This part pushes the inner pad of a van's rear brake, driven by fluid at up to 160 bar or by up to 25 kN from a parking nut inside it. Measured back from its pad face when retracted, a rubber boot's lip, 2.8 mm wide and 43.1 mm in bore, sits at 4 to 6.8 mm, and a seal in the 48 mm bore at 19 to 23 mm. The nut has a sealed 9.44 mm nose ending at 5 mm, and a cone from 27.2 mm across at 11.5 mm to 32 mm at 18.1 mm. A stack of 35 mm bearing washers lies from 21 to 28 mm, held by a 35 mm circlip. The space ahead of the nose must breathe to the boot. The part moves out 21.5 mm as pads wear, and fitters wind it back with a face tool. Annual quantity 20,000, exposed to salt at the front.

A deep cup with a thick front suits cold extrusion, so I use C10C steel, then turn, grind and hard chrome it for the seal and the salt. At 47.92 mm it has 0.08 mm of play in the bore.

The inner cone matches the nut at 20° a side and leads into a 9.5 mm pocket for its nose. A slanting 2 mm hole joins the pocket's end to the space under the boot. Only 1.5 mm of steel closes the pocket, which is enough because no fluid pressure reaches it.

Behind the cone the bore is 35 mm for the washers, with a 37 mm circlip groove, and opens to 43 mm at the skirt. With worn pads that 2.5 mm skirt lies at the seal and sees about 150 MPa at 160 bar. The boot's groove is 44.5 mm across and 3.2 mm wide. A 6 mm slot across the face takes the wind-back tool.

The part in CadQuery (millimetres):

```python
"""Piston, from its open end at z = 0 to its pad face at z = 57."""

import math
import cadquery as cq

POINT = 118
PISTON_CLIP = dict(groove=37, slot=1.6, thick=1.5, lug=5.4, width=3.4, gap=6.8, margin=3)  # DIN 472 35 x 1.5
PISTON_D, PISTON_Y, PISTON_L, PISTON_BORE, SKIRT_D = 47.92, 38, 57, 35, 43
PISTON_CLIP_Z, CONE_Z, CONE_END, CONE_D, CONE_ANGLE = 27.5, 37.5, 46, 33, 20  # the cone's friction holds the nut against twice the torque of its own thread
POCKET_D, POCKET_Z = 9.5, 53  # for the nut's sealed nose
LIP_Z, LIP_W, LIP_D = 50, 3.2, 44.5  # the boot's groove
DISH, NOTCH = (30, 2.5), (6, 2.5)
VENT_D, VENT_Z, VENT_TILT = 2, 47.5, 13  # from under the boot to the dry end of the pocket


def lean(height, angle):
    return abs(height) * math.tan(math.radians(angle))


def turned(profile):
    """A profile of (radius, z) revolved about z."""
    return cq.Workplane("XZ").polyline(profile).close().revolve(360, (0, 0, 0), (0, 1, 0))


def drilled(d, depth):
    """A hole down from z = 0 that ends in the drill's point."""
    return turned([(0, 0), (d / 2, 0), (d / 2, -depth), (0, -depth - lean(d / 2, 90 - POINT / 2))])


def cone_r(y):
    """Radius of the friction cone between nut and piston; y runs along the caliper's cylinder and is PISTON_Y at z = 0."""
    return CONE_D / 2 - lean(y - PISTON_Y - CONE_Z, CONE_ANGLE)


PISTON_OUTSIDE = [(PISTON_D / 2 - 0.8, 0), (PISTON_D / 2, 2), (PISTON_D / 2, LIP_Z), (LIP_D / 2, LIP_Z), (LIP_D / 2, LIP_Z + LIP_W), (PISTON_D / 2, LIP_Z + LIP_W), (PISTON_D / 2, PISTON_L - 0.8),
                  (PISTON_D / 2 - 0.8, PISTON_L), (DISH[0] / 2 + DISH[1], PISTON_L), (DISH[0] / 2, PISTON_L - DISH[1]), (0, PISTON_L - DISH[1])]
POCKET = [(0, POCKET_Z), (POCKET_D / 2, POCKET_Z), (POCKET_D / 2, CONE_END + 0.8), (POCKET_D / 2 + 0.8, CONE_END)]
LAND_Z = PISTON_CLIP_Z - PISTON_CLIP["margin"]
PISTON_INSIDE = [(cone_r(PISTON_Y + CONE_END), CONE_END), (CONE_D / 2, CONE_Z), (PISTON_BORE / 2, CONE_Z), (PISTON_BORE / 2, LAND_Z), (SKIRT_D / 2, LAND_Z - (SKIRT_D - PISTON_BORE) / 2), (SKIRT_D / 2, 0)]
VENT_L = (PISTON_D - POCKET_D) / 2 + 2

clip_groove = cq.Workplane("XY", origin=(0, 0, PISTON_CLIP_Z)).circle(PISTON_CLIP["groove"] / 2).extrude(PISTON_CLIP["slot"])
notch = cq.Workplane("XY", origin=(0, 0, PISTON_L)).box(PISTON_D + 2, NOTCH[0], 2 * NOTCH[1])  # for the wind-back tool
vent = (
    drilled(VENT_D, VENT_L)
    .translate((0, 0, 1))
    .rotate((0, 0, 0), (0, 1, 0), 90 + VENT_TILT)
    .translate((PISTON_D / 2, 0, VENT_Z))
)

result = turned(PISTON_OUTSIDE + POCKET + PISTON_INSIDE).cut(clip_groove).cut(notch).cut(vent)
```
